Background: in a welding robot's elbow, an anodised aluminium tube guides the torch cable along the forearm's turning axis. The tube's rear end comes out through a sheet lid and needs support there.
- Tube: 32 mm outside, 29 mm bore, flared to 31 mm at this end. It ends 5 mm outside the lid's outer face and turns ±140° at up to 229°/s.
- Lid: 3 mm thick, with a 38 mm hole on the axis and two M4 threads 25 mm to either side of it.
- The part goes on from outside, over the tube.
- The torch cable passes through and runs straight on to the wire feeder, whose outlet lies on the same axis, 182 mm behind the lid's outer face. The feeder doesn't turn with the tube, so the cable twists. Its leads may reach 105 °C.
- Load about 10 N; no lubrication.
- Yearly need: 400.

This is a slow, dry bearing: at 229°/s the tube's surface moves at 16 mm × 4 rad/s = 64 mm/s, under 10 N. Phenolic laminate slides on anodised aluminium without grease and stands the hot cable, which would soften many plastics.

A spigot of 37.7 mm centres the bush in the lid's hole. A flange, 62 mm across and 3 mm thick, takes the two M4 screws. The bore of 32.4 mm leaves the tube 0.4 mm of play and runs 2 mm past its end, so the tube never pushes on the shoulder.

Behind the shoulder the bore narrows to 29 mm, like the tube's own. But the tube's mouth is flared to 31 mm, so past the gap of 2 mm the cable meets a step of 1 mm. Left sharp, the step's inner edge would rub the twisting cable, so it is rounded to 0.5 mm. Then the bore flares to 33 mm, so that the cable doesn't rub on a sharp edge where it leaves. All of it is turned from rod, then the screw holes are drilled.

CAD program (FreeCAD, mm):

```python
"""Lid bush."""

from math import cos, radians, sin

import FreeCAD as App
import Part
from FreeCAD import Vector

LEAD_IN = 0.5
CLEARANCE = {3: 3.4, 4: 4.5, 5: 5.5, 6: 6.6, 8: 9, 10: 11}
COVER_SHEET = 3
LID_X = 88
LID_BUSH, LID_BUSH_FLANGE, LID_BUSH_PCD = (38, 11), (62, 3), 50
LID_BUSH_EDGE_R = 0.5  # rounds the shoulder's inner edge, on which the twisting cable rubs
TORCH_TUBE = 32
TORCH_TUBE_WALL = 1.5
TORCH_TUBE_X = (80, 505)

TORCH_WAY, LID_FACE_X = TORCH_TUBE - 2 * TORCH_TUBE_WALL, LID_X - COVER_SHEET

spigot_r = (LID_BUSH[0] - 0.3) / 2
flange_r = LID_BUSH_FLANGE[0] / 2
bush_r = LID_BUSH[0] / 2
bore_r = (TORCH_TUBE + 0.4) / 2  # the torch tube turns in it
way_r = TORCH_WAY / 2
shoulder_z = LID_FACE_X - TORCH_TUBE_X[0] + 2

# Half section (radius, height), from the shoulder's rounded edge up, around the outside and back through the bore
section = [
    (way_r, shoulder_z + LID_BUSH_EDGE_R),
    (way_r, LID_BUSH[1] - 2.5 - LEAD_IN),
    (way_r + 2, LID_BUSH[1]),
    (bush_r - LEAD_IN, LID_BUSH[1]),
    (bush_r, LID_BUSH[1] - LEAD_IN),
    (bush_r, LID_BUSH_FLANGE[1]),
    (flange_r, LID_BUSH_FLANGE[1]),
    (flange_r, 0),
    (spigot_r, 0),
    (spigot_r, -COVER_SHEET + LEAD_IN),
    (spigot_r - LEAD_IN, -COVER_SHEET),
    (bore_r + LEAD_IN, -COVER_SHEET),
    (bore_r, -COVER_SHEET + LEAD_IN),
    (bore_r, shoulder_z),
    (way_r + LID_BUSH_EDGE_R, shoulder_z),
]
points = [Vector(r, 0, z) for r, z in section]
edge_mid = Vector(
    way_r + LID_BUSH_EDGE_R * (1 - cos(radians(45))),
    0,
    shoulder_z + LID_BUSH_EDGE_R * (1 - sin(radians(45))),
)
shoulder_edge = Part.Arc(points[-1], edge_mid, points[0]).toShape()
profile = Part.Wire(Part.makePolygon(points).Edges + [shoulder_edge])
piece = Part.Face(profile).revolve(Vector(0, 0, 0), Vector(0, 0, 1), 360)

# Screw holes through the flange
screws = [
    Part.makeCylinder(CLEARANCE[4] / 2, LID_BUSH_FLANGE[1] + 2, Vector(0, y, -1))
    for y in (LID_BUSH_PCD / 2, -LID_BUSH_PCD / 2)
]

result = piece.cut(screws)
Part.show(result)
```
